In a robot joint the greased reducer sits directly in front of the motor. Something between them has to keep the grease out of the windings.

Take the reducer's rear face as zero, with the motor behind it.
- The reducer's rear flange is 110 mm across. Twelve M4 screws on a 102 mm circle, every 30°, pass through it and go on into threads in a housing shelf behind this part.
- Housing bore: 110.02 mm.
- The rotor shaft passes through with a hardened land 40 mm across and turns at up to 3,025 rpm.
- A standard 40 × 50 × 4 mm shaft seal and a 90 × 1.5 mm O-ring are in stock.
- The motor's windings begin 11.5 mm behind zero and need 3 mm of air. The shelf is placed to suit this part.
- The reducer's reaction of 207 N m passes through the clamped stack.
- 6,000 a year.

I make this a turned ring in 6061-T6, since every face that matters is round or flat.

The shaft seal sits in a 50 mm pocket, 4 mm deep and open towards the reducer. A floor 1.5 mm thick behind it stops the seal, so the plate is 5.5 mm thick and leaves 6 mm of air to the windings. The floor's 42 mm hole clears the shaft by 1 mm all round.

The O-ring lies in a face groove 1.15 mm deep towards the reducer. It is inside the screw circle, with 2 mm of metal between groove and holes, so grease cannot reach the screws.

The outside is 109.96 mm, a close fit in the housing's bore that keeps the seal central to the shaft. Twelve 4.5 mm holes pass the screws. To carry 207 N m by friction at 0.15, each has to clamp with 207 / (12 × 0.051 × 0.15) = 2.3 kN, which the solid ring passes on.

The part in OpenSCAD (millimetres):

```openscad
// Large seal plate. The reducer's rear face, zero in the brief, lies at z = -28 here, with the motor toward +z.

$fn = 180;
eps = 0.01;

CLEARANCE = 4.5;  // M4
SLIP = 0.04;  // off a pilot's diameter
LEAD_IN = 0.5;

gear = -62;  // z of the circular spline's face
gear_d = 110;  // outside of the crossed roller bearing
gear_length = 34;
gear_pcd = 102;
gear_screws = 12;
seal = [40, 50, 4];  // bore, outside, width
o_ring = 90;

RIB_ANGLE = 45;  // four ribs tie the stator sleeve to the barrel and take the support's screws
SEAL_PLATE = 5.5;
CORD = 1.5;
CORD_GROOVE = [2, 1.15];  // width, depth

brim = gear + gear_length;
seat = brim + SEAL_PLATE;

module seal_plate_section() {
    bore = seal[0] / 2 + 1;
    pocket = seal[1] / 2;
    outside = (gear_d - SLIP) / 2;
    polygon([
        [pocket, brim + LEAD_IN],
        [pocket + LEAD_IN, brim],
        [outside, brim],
        [outside, seat - LEAD_IN],
        [outside - LEAD_IN, seat],
        [bore, seat],
        [bore, brim + seal[2]],
        [pocket, brim + seal[2]]
    ]);
}

module face_groove() {
    width = CORD_GROOVE[0];
    depth = CORD_GROOVE[1];
    rotate_extrude()
        translate([(o_ring + CORD - width) / 2, brim - eps])
            square([width, depth + eps]);
}

module gear_holes() {
    for (k = [0 : gear_screws - 1])
        rotate([0, 0, RIB_ANGLE + 180 / gear_screws + 360 * k / gear_screws])
            translate([gear_pcd / 2, 0, brim - eps])
                cylinder(d = CLEARANCE, h = SEAL_PLATE + 2 * eps);
}

difference() {
    rotate_extrude() seal_plate_section();
    face_groove();
    gear_holes();
}
```
